This shaft is the last stage of the hand drive that tilts a rotary table's head, and it must hold the head by itself while the locks are open. Lengths are from the point directly below the tilt axis.

It drives a bronze sector of module 2.5, cut to 72 teeth a circle, at 72:1. The sector's pitch radius is 90.3 mm, and its throat suits a worm of 29 mm pitch diameter.

Two taper roller bearings, 15 × 35 × 11.75 mm, carry the shaft. Their inner rings butt against it 88 mm ahead and 97 mm behind. The shaft goes in from the rear, with both rings fitted, through a straight 35 mm bore. A driving wheel with a 15 mm bore sits 107 to 137 mm ahead, with a 5 mm cross pin at 114 mm.

Raising the head puts 285 / 0.0903 = 3.2 kN along the shaft; cranking hard into a stop, 980 / 0.0903 = 10.8 kN. It runs in grease. 40 a year.

Holding the head calls for a low lead angle. A single start on 29 mm gives 4.9°, which should not run back while friction stays above 0.09.

Worm and shaft are one piece of 31CrMoV9, turned and threaded, then nitrided. The flanks are polished because they slide on bronze under load.

The thread is 33.8 mm over its tips, so it passes the 35 mm bore with 0.6 mm all round. At a stop the shaft is estimated to bend 0.35 mm, which stays inside that gap; this is to be tested. Between the bearings it is 21 mm thick, which gives each inner ring a 3 mm shoulder.

The bearing seats are ground to 15.01 mm for a press fit, with undercuts so that the grinding wheel can reach the shoulders. The driving wheel's seat is 14.98 mm, so the front inner ring slides over it before it tightens. A 5 mm cross-hole takes the wheel's pin.

CAD program (CadQuery, mm):

```python
"""Tilt worm. Second stage: it holds the head by itself."""

import math
import cadquery as cq


def lead_angle(module, worm_d, starts=1):
    return math.degrees(math.asin(module * starts / worm_d))


PIVOT_Y = 350
SNUG = 0.02  # locating play, off the shaft
UNDERCUT_W = 2.5
UNDERCUT_DEPTH = 0.6
UNDERCUT_R = 0.5
GEAR_PIN_D = 5
SECTOR_M = 2.5
TILT_WORM_D = 29
TILT_WORM_L = 50
STAGE_W = 16
STAGE_HUB_D = 28
STAGE_PIN_AT = 15
ROLLER_BORE = 15
ROLLER_B = 11
ROLLER_SEAT_D, STAGE_SEAT_D = ROLLER_BORE + 0.012, ROLLER_BORE - SNUG  # m5 and f7
TILT_SHAFT_D, ROLLER_SHOULDERS = 21, (-88, 97)  # on the tilt worm, from its middle
CRANK_Y = 221


def turn(*corners):
    """Revolves a section of (radius, z) about z."""
    return cq.Workplane("XZ").polyline(corners).close().revolve(360, (0, 0, 0), (0, 1, 0))


def ring(outer, inner, z0, z1, edge=0.5):
    """A turned ring or, with no bore, a rod; its outer edges are broken."""
    r = outer / 2
    return turn((inner / 2, z0), (r - edge, z0), (r, z0 + edge), (r, z1 - edge), (r - edge, z1), (inner / 2, z1))


def undercut(d, shoulder, side):
    """Run-out for the grinding wheel, on that side of a shoulder."""
    floor, over, ramp = d / 2 - UNDERCUT_DEPTH, d / 2 + UNDERCUT_DEPTH, UNDERCUT_DEPTH / math.tan(math.radians(20))
    return (
        cq.Workplane("XZ")
        .moveTo(over, shoulder)
        .lineTo(floor + UNDERCUT_R, shoulder)
        .tangentArcPoint((floor, shoulder + side * UNDERCUT_R), relative=False)
        .lineTo(floor, shoulder + side * (UNDERCUT_W - ramp))
        .lineTo(over, shoulder + side * (UNDERCUT_W + ramp))
        .close()
        .revolve(360, (0, 0, 0), (0, 1, 0))
    )


def worm_lead(module, d, starts=1):
    return math.pi * d * math.tan(math.radians(lead_angle(module, d, starts)))


def worm_blank(module, d, length):
    """Its ends are bevelled to below the root, which trims the thread's feather edges."""
    tip, foot, end = d / 2 + module - 0.1, d / 2 - 1.4 * module, length / 2
    return turn((0, -end), (foot, -end), (tip, 1.4 * module - end), (tip, end - 1.4 * module), (foot, end), (0, end))


def worm_thread(module, d, length, starts=1):
    """A right-handed worm about z, with a groove on +x at its middle."""
    lead, slope = worm_lead(module, d, starts), math.tan(math.radians(20))
    root, out = -1.25 * module, 1.2 * module
    groove = (
        cq.Workplane("XZ")
        .polyline([(d / 2 + h, side * (lead / starts / 4 + h * slope)) for h, side in ((root, -1), (out, -1), (out, 1), (root, 1))])
        .close()
        .sweep(cq.Wire.makeHelix(lead, lead, d / 2), isFrenet=True)
    )
    worm = worm_blank(module, d, length).rotate((0, 0, 0), (0, 0, 1), 40)
    turns = math.ceil((length / 2 + 1.5 * module) / lead)
    for start in range(starts):
        for k in range(-turns, turns):
            worm = worm.cut(groove.rotate((0, 0, 0), (0, 0, 1), 360 * start / starts).translate((0, 0, k * lead)))
    return worm


wheel, (front, rear) = CRANK_Y - PIVOT_Y, ROLLER_SHOULDERS
pin_hole = (
    cq.Workplane("XZ", origin=(0, STAGE_HUB_D / 2, wheel + STAGE_PIN_AT))
    .circle(GEAR_PIN_D / 2)
    .extrude(STAGE_HUB_D)
)
shaft = (
    ring(STAGE_SEAT_D, 0, wheel - STAGE_W / 2, 0)
    .union(ring(ROLLER_SEAT_D, 0, front - ROLLER_B, rear + ROLLER_B))
    .union(ring(TILT_SHAFT_D, 0, front, rear))
    .cut(undercut(ROLLER_BORE, front, -1))
    .cut(undercut(ROLLER_BORE, rear, 1))
    .cut(pin_hole)
    .union(worm_thread(SECTOR_M, TILT_WORM_D, TILT_WORM_L))
)

result = shaft
```
